- Piston rod of a 10 ml acid dispenser. It carries a bought O-ring and a snap-on PTFE cup, which alone should touch the cylinder's 13.5 mm bore.
- Heights are from the face that the cup's floor rests on.
- Cup: bore 11.7 mm, mouth at 10 mm. A bead inside, 11 mm across, has its lower edge at 2.8 mm, with a 45° cone below it. The cup must sit without play.
- O-ring: 9.1 x 1.6 mm, centred at 7 mm, pressing the cup outward.
- Calibration screw: an M6 stud, 14 mm long, its shoulder at 113.2 mm, within 0.1 mm. Users also twist the grip, which must not unscrew it. A 2.1 mm pin, 12 mm long, crosses the stud 10 mm below the shoulder.
- Up to 100 N of push if the outlet is closed.
- Acid films, 15 to 40 °C; no steel.
- 3,000 a year.

A steel core in a plastic sheath would be stiffer, but steel is barred and the load is small. One PCTFE rod, 13 mm across, does the whole job. It clears the bore by 0.25 mm a side, so only the cup rubs. It is bought ground to size, and turning is needed only at the ends.

The nose has a head 11.64 mm across with a 45° back. It catches the cup's bead by 0.32 mm a side and sits 0.05 mm high, which draws the cup's floor tight on the nose. Above it a groove, 9.1 mm across at the root and 2.2 mm wide, squeezes the 1.6 mm cord into 1.3 mm, or 19%.

A 5 mm blind hole in the nose gives 0.37 ml of room to the air trapped as the cup goes on. The weakest section is at the O-ring's groove: 100 / 45 mm² = 2.2 MPa.

The top is tapped 15.5 mm deep for the stud. A 2 mm cross hole takes the locking pin as a press fit.

The model, in CadQuery:

```python
"""Piston."""

import cadquery as cq
from math import radians, tan

PLAY = 0.3
POINT = tan(radians(31))  # depth of a drill's point over its radius
STUD_THREAD = (6, 1)
BOTTLE_H = 225
WELL_H = 46.5
PER_ML = 7
MOST_ML = 10
CYLINDER_D = 17
STOP_RING_H = 10.7
PISTON_D = 13
TAP_L = 15.5
TAP_DRILL_L = 18.5
FLOOR_GAP = 0.8
SEAL_BORE = 11.7
SEAL_BEAD_D = 11
SEAL_FLOOR = 2
SEAL_CATCH = 2.8
SEAL_L = 10
LIP_H = 7
SEAL_RING, SEAL_GROOVE = (9.1, 1.6), 2.2  # O-ring behind the lip, BS 4518 size 0091-16: bore, cord
SEAL_NECK_TO = 4.5
SEAL_DRAW = 0.05
LOCK_HOLE = 2
LOCK_PIN_DROP = 10
SLOT_Z = 332
STOP_L = 12.6
TRAVEL = PER_ML * (MOST_ML - 1)
STOP_RING_Z = SLOT_Z + TRAVEL / 2 + STOP_L / 2 + PER_ML
PISTON_Z, SCREW_Z = BOTTLE_H + WELL_H + FLOOR_GAP + SEAL_FLOOR, STOP_RING_Z + STOP_RING_H
PISTON_L = SCREW_Z - PISTON_Z


def lock_hole(shoulder):
    """Drilled through piston and stud once they are screwed tight."""
    return (
        cq.Workplane("YZ", origin=(0, 0, shoulder - LOCK_PIN_DROP))
        .circle(LOCK_HOLE / 2)
        .extrude(CYLINDER_D / 2, both=True)
    )


def piston_nose():
    """A head with a lead-in and a 45 degree back, a neck for the seal's bead, and the land that carries the O-ring."""
    r, bead, catch = SEAL_BORE / 2 - 0.03, SEAL_BEAD_D / 2, SEAL_CATCH + SEAL_DRAW
    neck = bead - 0.05
    return [(r - 0.5, 0), (r, 1), (r, catch + bead - r), (neck, catch + bead - neck), (neck, SEAL_NECK_TO), (r, SEAL_NECK_TO), (r, SEAL_L + PLAY)]


r, tap, core = PISTON_D / 2, STUD_THREAD[0] / 2, (STUD_THREAD[0] - STUD_THREAD[1]) / 2
(nose, shoulder), root, low, high = piston_nose()[-1], SEAL_RING[0] / 2, LIP_H - SEAL_GROOVE / 2, LIP_H + SEAL_GROOVE / 2
hole = [(0, TAP_DRILL_L + core * POINT), (core, TAP_DRILL_L)]  # the lower one takes up the air under the seal
foot = [*hole, (core, 0), *piston_nose()[:-1], (nose, low), (root, low), (root, high), (nose, high), (nose, shoulder), (r, shoulder)]
head = [*hole, (core, TAP_L), (tap, TAP_L), (tap, 0), (r - 0.5, 0), (r, 0.5)]

result = (
    cq.Workplane("XZ")
    .polyline(foot + [(x, PISTON_L - z) for x, z in reversed(head)])
    .close()
    .revolve(360, (0, 0, 0), (0, 1, 0))
    .cut(lock_hole(PISTON_L))
)
```
